- Two of these close the left and right openings of a robot's forearm, which rolls about its long axis.
- Datum: the wrist centre; x forward along the roll axis, y outward, z across.
- Seat: a flat metal rim at y = 55. Its outline is R43 about the datum, with sides that widen to z = ±49.9 at a straight rear end, x = -231.5. The rim is 4.5 mm wide, 6 at the rear, with 10.5 mm bosses round the holes. Behind it, at x = -232, the forearm steps up to y = 64.
- M3 tapped holes: (38, 0), (1, ±38), (-79, ±40.4), (-161, ±42.8), (-217, ±44.5). Each screw pulls 1 kN.
- Inside on the left, belt pulleys reach y = 60.5 at x = 0 and -132. On the right, leads reach 62.3.
- Rolling past the upper arm, everything must stay within 79 mm of the roll axis at the rear, narrowing to 76 mm at the front.
- A 2 mm foam gasket, squeezed by about a third, runs inside the screws.
- IP54, 10 to 40 °C. 2,000 a year.

Outline and holes are symmetrical about the roll axis, so one shape serves both sides when it is turned over. At 2,000 a year that means one injection mould, in PC-ABS.

The outer face lies at y = 66 with a 2.8 mm wall. The inside at 63.2 clears the pulleys by 2.7 mm and the leads by 0.9, which is the tight side.

Square edges would reach √(66² + 49.9²) = 83 mm from the roll axis at the rear and hit the upper arm. The sides therefore draw in by 9 mm toward the outer face, with R3.5 and R5 on the edges.

Nine holes of 5.38 mm take pressed-in steel sleeves, flanged and knurled to 5.5 mm, which carry the screws' force past the plastic. Only the knurl may bite: a smooth 5.5 mm would stretch the plastic by 2.2% and crack it in time.

Open pockets take the heads and keep them below the outer face, but on the sloping sides they stand out by 1.7 mm. On 0.8 mm flanges, the tops of M3 cap heads lie at y = 62.8. At the rear they reach √(62.8² + 47²) = 78.4 mm from the roll axis, farther than the cover itself and only 0.4 mm inside the limit there, so no higher or wider head may be used. The gasket bed is 1.3 mm deep, for 35% of squeeze, with a 1.3 mm lip outside it that seats on metal.

The part in FreeCAD (millimetres):

```python
"""Forearm cover."""

import math
import FreeCAD as App
import Part
from FreeCAD import Vector

BED = 1.3
LIP, COLLAR = 1.3, 0.7  # what a cover seats on: outside the bed, and round each screw
LIMITER_D, LIMITER_FLANGE = 5.5, 7
LIMITER_TIGHT = 0.12
SHELL = 2.8  # wall of the moulded covers


def polar(radius, angle, centre=(0, 0)):
    return centre[0] + radius * math.cos(math.radians(angle)), centre[1] + radius * math.sin(math.radians(angle))


def stadium(a, b, r):
    return [(*a, r), (*b, r)]


FOREARM_X, FOREARM_RIM, FOREARM_Y = -232, 55, 66
PRONG_R = 43


def forearm_side(rear, r):
    half = PRONG_R - rear * 0.03
    return [(0, 0, PRONG_R), (rear + r, half - r * 1.03, r), (rear + r, r * 1.03 - half, r)]


FOREARM_SCREWS = [(PRONG_R - 5, 0, 0)] + [(x, s * (PRONG_R - 5 - 0.03 * x), s * 90) for s in (1, -1) for x in (1, -79, -161, -217)]


def arcs(circles, inset=0):
    """Start, middle and end of the arc on each circle of an outline."""
    normals = []
    for (u0, v0, r0), (u1, v1, r1) in zip(circles, circles[1:] + circles[:1]):
        normals.append(math.degrees(math.atan2(v1 - v0, u1 - u0) - math.acos((r0 - r1) / math.hypot(u1 - u0, v1 - v0))))
    found = []
    for (u, v, r), a, b in zip(circles, normals[-1:] + normals, normals):
        sweep = (b - a) % 360
        found.append([polar(r - inset, t, (u, v)) for t in (a, a + sweep / 2, b)])
    return found


def outline(circles, level, inset=0):
    """The wire round the circles, at that height along Y."""
    bends = [[Vector(x, level, z) for x, z in points] for points in arcs(circles, inset)]
    edges = []
    for points, following in zip(bends, bends[1:] + bends[:1]):
        edges.append(Part.Arc(*points).toShape())
        edges.append(Part.LineSegment(points[2], following[0]).toShape())
    return Part.Wire(edges)


def prism(circles, start, end, inset=0):
    return Part.Face(outline(circles, start, inset)).extrude(Vector(0, end - start, 0))


def level_edges(solid, level):
    return [e for e in solid.Edges if all(abs(v.Y - level) < 1e-4 for v in e.Vertexes)]


def stepped(circles, levels):
    """A ruled loft through (level, inset, edge radius) copies of one outline."""
    solid = Part.makeLoft([outline(circles, level, inset) for level, inset, _ in levels], True, True)
    for level, _, r in levels:
        if r:
            solid = solid.makeFillet(r, level_edges(solid, level))
    return solid


def one(shape):
    return max(shape.Solids, key=lambda s: s.Volume)


FOREARM_CROWN = [(58.5, 0.15, 3.5), (FOREARM_Y, 9, 5)]
LUG_T = 4  # under the flange of a cover screw's sleeve


def crown(side, rim, levels, wall):
    """A cover's outside, or with a wall its inside, which runs past the rim."""
    knee = [(y - wall * 0.55, inset + wall, max(r - wall, 1)) for y, inset, r in levels[:-1]]
    y, inset, r = levels[-1]
    return stepped(side, [(rim - bool(wall), wall, 0), *knee, (y - wall, inset + wall * 0.3, max(r - wall, 1))])


def end_wall(x0, rim, wall):
    """All that lies in front of the drafted rear wall."""
    x = x0 + wall
    profile = Part.makePolygon([
        Vector(x, rim - 2, -400),
        Vector(400, rim - 2, -400),
        Vector(400, rim + 38, -400),
        Vector(x + 1.2, rim + 38, -400),
        Vector(x, rim - 2, -400),
    ])
    return Part.Face(profile).extrude(Vector(0, 0, 800))


def forearm_shell(wall=0):
    return one(crown(forearm_side(FOREARM_X - 30, 12), FOREARM_RIM, FOREARM_CROWN, wall).common(end_wall(FOREARM_X + 0.5, FOREARM_RIM, wall)))


def notches(wall=0):
    """The open pockets for the screws' heads, or with a wall the bosses round them."""
    start = FOREARM_RIM if wall else FOREARM_RIM + LUG_T
    return [stepped(stadium((u, v), polar(16, way, (u, v)), LIMITER_FLANGE / 2 + 0.3 + wall), [(start, 0, 0), (start + 40, -0.9, 0)]) for u, v, way in FOREARM_SCREWS]


def collars():
    """Outlines of the pads round the screws. They run out to the lip, so the gasket passes inside every hole."""
    return [stadium((u, v), polar(16, way, (u, v)), LIMITER_D / 2 + COLLAR) for u, v, way in FOREARM_SCREWS]


def cover_outside():
    holes = [Part.makeCylinder((LIMITER_D - LIMITER_TIGHT) / 2, LUG_T + 2, Vector(u, FOREARM_RIM - 1, v), Vector(0, 1, 0)) for u, v, _ in FOREARM_SCREWS]
    return one(forearm_shell().cut(notches()).cut(holes))


def cover_room():
    bed = prism(forearm_side(FOREARM_X + 0.5, 3), FOREARM_RIM - 2, FOREARM_RIM + BED, LIP)
    bed = bed.cut([prism(collar, FOREARM_RIM - 3, FOREARM_RIM + LUG_T) for collar in collars()])
    room = forearm_shell(SHELL).cut(notches(2.2))
    return one(room.fuse(one(bed)).removeSplitter())


result = cover_outside().cut(cover_room()).removeSplitter()
Part.show(result)
```
